- Carries a felling head's saw bar and swings it through 88°. Datum: the swing axis, x toward the bar's nose.
- Above: a 150 mm hub with eight M6 threads evenly spaced at 57 mm radius, the first 22.5° from x. Its bearing's outer ring, 84 to 100 mm across, must be clamped from below. An 80 mm retaining ring and the sprocket's shaft stay free.
- Below: a 15 mm stack of pad, bar and clamp, held by M10 × 30 bolts at x = 98 and 138.
- A cylinder acts on an M12 pin at 100 mm radius, 124° clockwise from x seen from above. Peak torque is 320 Nm.
- The bar's 8 mm tension peg sits at (112, -18) and travels from -3 to +10 mm along x.
- Chain oil leaves the hub at (63.5, -18) and enters the pad at (92, -18).
- An M8 chain catcher mounts at x = -59. An M8 stop screw, whose line passes 62 mm from the axis, sets the parked position: its head meets a fixed guard 80 mm from the axis, on the side away from the nose.
- Stems come within 175 mm of the axis.
- 60 a year.

Everything lies in one plane, so one flat plate can be hub cover, bar tongue and lever. I cut it from 15 mm S355. That thickness gives the M10 × 30 bolts 15 mm of thread after the stack, and gives the M12 pin a full diameter.

The central hole is 92 mm. It covers the bearing's outer ring by 4 mm all round, which clamps it, and it clears the 80 mm retaining ring. The eight hub screws are countersunk so nothing stands out near the chain.

The tongue is 90 mm wide, and its rounded corners stay within 159 mm of the axis, clear of the stem. In its own plane, 320 Nm gives only 16 MPa there. The lever runs in straight tangents from the hub to a 17 mm radius round the pin.

After cutting, a 4 × 2 mm groove is milled in the underside for the oil, and the pad closes it. A slot lets the tension peg travel. The stop screw's thread goes into the lever's edge.

CAD program (OpenSCAD, mm):

```openscad
// Bar holder. Clamps the bearing in the hub, carries the bar on its tongue and the feed cylinder on its lever. The pad closes its oil groove.

$fn = 192;

CLEAR_6 = 6.6;
BOX_ANGLE = 22;                 // with BAR_PARKED, turns the housing's axes, in which FEED_LEVER_ANGLE and PARK_U are given, into the parked bar's
BAR_PARKED = 72;
HUB_D = 150;
HUB_SCREWS_R = 57;
HUB_SCREWS = 8;
OUTER_SHOULDER = 92;
OIL_RING_R = 66;
OIL_GROOVE = [3, 2];
OIL_SLOT = 4;
HOLDER_T = 15;
HOLDER_L = 156;
HOLDER_W = 45;
HOLDER_CORNER = 20;
LEVER_ROOT = 67;
LEVER_R = 17;
BAR_BOLTS = [98, 138];
PEG_AT = [112, -18];
PEG_D = 8;
PEG_TRAVEL = [-3, 10];          // from a new chain: in, to get it on, and out as it wears
CATCHER_X = -59;
OIL_AT = [92, -18];             // on the side where the chain runs out to the nose
FEED_LEVER = 100;
FEED_LEVER_ANGLE = -30;
PARK_U = 62;
PARK_THREAD = [8, 14];          // M8, diameter and depth
PARK_DRILL = [6.8, 17.75];
OIL_DOWN = [sqrt(pow(OIL_RING_R, 2) - pow(OIL_AT[1], 2)), OIL_AT[1]];
SINK_D = 13.4;                  // ISO 10642 M6
eps = 0.01;

function polar(r, degrees) = [r * cos(degrees), r * sin(degrees)];

module slot(a, b, width) {
    hull()
        for (p = [a, b])
            translate(p) circle(d = width);
}

// A slot for what moves with the bar as it is tensioned.
module along_travel(at, width) {
    slot(at + [PEG_TRAVEL[0], 0], at + [PEG_TRAVEL[1], 0], width);
}

module through(d) {
    translate([0, 0, -eps]) cylinder(h = HOLDER_T + 2 * eps, d = d);
}

module lever() {
    hull() {
        circle(LEVER_ROOT);
        translate(polar(FEED_LEVER, FEED_LEVER_ANGLE)) circle(LEVER_R);
    }
}

module tongue() {
    hull() {
        translate([0, -HOLDER_W]) square([HOLDER_L - HOLDER_CORNER, 2 * HOLDER_W]);
        for (side = [-1, 1])
            translate([HOLDER_L - HOLDER_CORNER, side * (HOLDER_W - HOLDER_CORNER)]) circle(HOLDER_CORNER);
    }
}

// The holder as it is cut and drilled.
module holder_blank() {
    difference() {
        linear_extrude(HOLDER_T)
            difference() {
                union() {
                    circle(d = HUB_D);
                    rotate(-BOX_ANGLE - BAR_PARKED) lever();
                    tongue();
                }
                along_travel(PEG_AT, PEG_D + 3);
            }
        through(OUTER_SHOULDER);
        for (x = BAR_BOLTS)
            translate([x, 0, 0]) through(10);
        translate(polar(FEED_LEVER, FEED_LEVER_ANGLE - BOX_ANGLE - BAR_PARKED)) through(12);
        translate([CATCHER_X, 0, 0]) through(8);
    }
}

// A countersunk screw hole, its head at z = 0.
module hub_hole() {
    through(CLEAR_6);
    translate([0, 0, -eps]) cylinder(h = SINK_D / 2 + eps, r1 = SINK_D / 2 + eps, r2 = 0);
}

// A tapped hole that goes down from z = 0, with the drill's point.
module park_hole() {
    rotate_extrude()
        polygon([
            [0, eps],
            [PARK_THREAD[0] / 2, eps],
            [PARK_THREAD[0] / 2, -PARK_THREAD[1]],
            [PARK_DRILL[0] / 2, -PARK_THREAD[1]],
            [PARK_DRILL[0] / 2, -PARK_DRILL[1]],
            [0, -PARK_DRILL[1] - 0.3 * PARK_DRILL[0]]
        ]);
}

difference() {
    holder_blank();
    for (k = [0 : HUB_SCREWS - 1])
        translate(polar(HUB_SCREWS_R, (k + 0.5) * 360 / HUB_SCREWS)) hub_hole();
    translate([0, 0, -eps])
        linear_extrude(OIL_GROOVE[1] + eps)
            slot(OIL_DOWN, OIL_AT, OIL_SLOT);
    translate(OIL_DOWN) through(OIL_GROOVE[0]);
    rotate(-BOX_ANGLE - BAR_PARKED)
        translate([PARK_U, -LEVER_ROOT, HOLDER_T / 2])
            rotate([90, 0, 0]) park_hole();
}
```
